- One end of a bow handle on a lid or frame. Four per unit, so 800 a year.
- Datum: the fixing screw's axis where it meets the flat mounting face.
- An M6 screw comes through that face from behind, into a heat-set insert 12.7 long that needs an 8 mm hole.
- A round grip, 13 in diameter and 72 long, runs parallel to the face, 26 above it. The other post's screw is 80 away.
- The grip is glued in at both ends.
- Load: 90 N on the handle, 45 N on each post, along the face and square to the grip.
- Bare hands; 10–35 °C, some ultraviolet.

At 800 a year a printed nylon post avoids a mould, and the rounded shape costs nothing extra.

The grip's length and the 80 mm pitch put its end 4 mm from the screw's axis. The post's inner face stands at 12 mm, which gives a socket 8 mm deep. It is 13.2 mm wide, with 0.2 mm left for glue. To reach that far, the post leans inwards above its foot.

The insert's 8 mm hole is 14 mm deep. It ends more than 5 mm below the socket, so the two do not weaken each other.

The foot is 17 x 18 mm. A 45 N pull at 26 mm height bends it with 1.2 N m, about 1.5 MPa around the hole, small for PA12. Outer edges are rounded by 5 and 8 mm for the hand.

CAD program (OpenSCAD, mm):

```openscad
// Handle post.

$fn = 96;

HANDLE_PITCH = 80;
HANDLE_OUT = 26;
GRIP_D = 13;
GRIP_L = 72;

inner = (HANDLE_PITCH - GRIP_L) / 2 + 8;  // the face that the grip enters
top = HANDLE_OUT + 9;
back = -9;
shoulder = 14;    // where the back starts to lean
half_width = 9;
corner_r = 8;     // corners of the side profile
edge_r = 5;       // rounding along the back and the top
eps = 0.01;

// Centres of the corner arcs, in the side view
lean = atan2(top - shoulder, -back);
back_x = back + corner_r;
top_z = top - corner_r;
shoulder_z = shoulder - corner_r * tan((90 - lean) / 2);
crown_x = corner_r * tan(lean / 2);

module rod(d, z0, z1) {
    translate([0, 0, z0]) cylinder(d = d, h = z1 - z0);
}

// Disc across the post, with a rounded rim
module corner_disc() {
    rotate([90, 0, 0])
        rotate_extrude()
            intersection() {
                offset(r = edge_r)
                    square([2 * (corner_r - edge_r), 2 * (half_width - edge_r)], center = true);
                translate([0, -half_width - 1])
                    square([corner_r + 1, 2 * half_width + 2]);
            }
}

module rounded_body() {
    hull()
        for (p = [[back_x, 0], [back_x, shoulder_z], [crown_x, top_z], [inner, top_z], [inner, 0]])
            translate([p[0], 0, p[1]]) corner_disc();
}

// Flat foot, front and the step below the grip
module side_limits() {
    rotate([90, 0, 0])
        linear_extrude(height = 2 * half_width + 2, center = true)
            polygon([
                [back - 1, 0], [8, 0], [8, 12], [inner, 16],
                [inner, top + 1], [back - 1, top + 1]
            ]);
}

difference() {
    intersection() {
        rounded_body();
        side_limits();
    }
    translate([inner, 0, HANDLE_OUT])
        rotate([0, 90, 0])
            rod(GRIP_D + 0.2, -8, eps);
    rod(8, -eps, 14);  // for the M6 insert
}
```
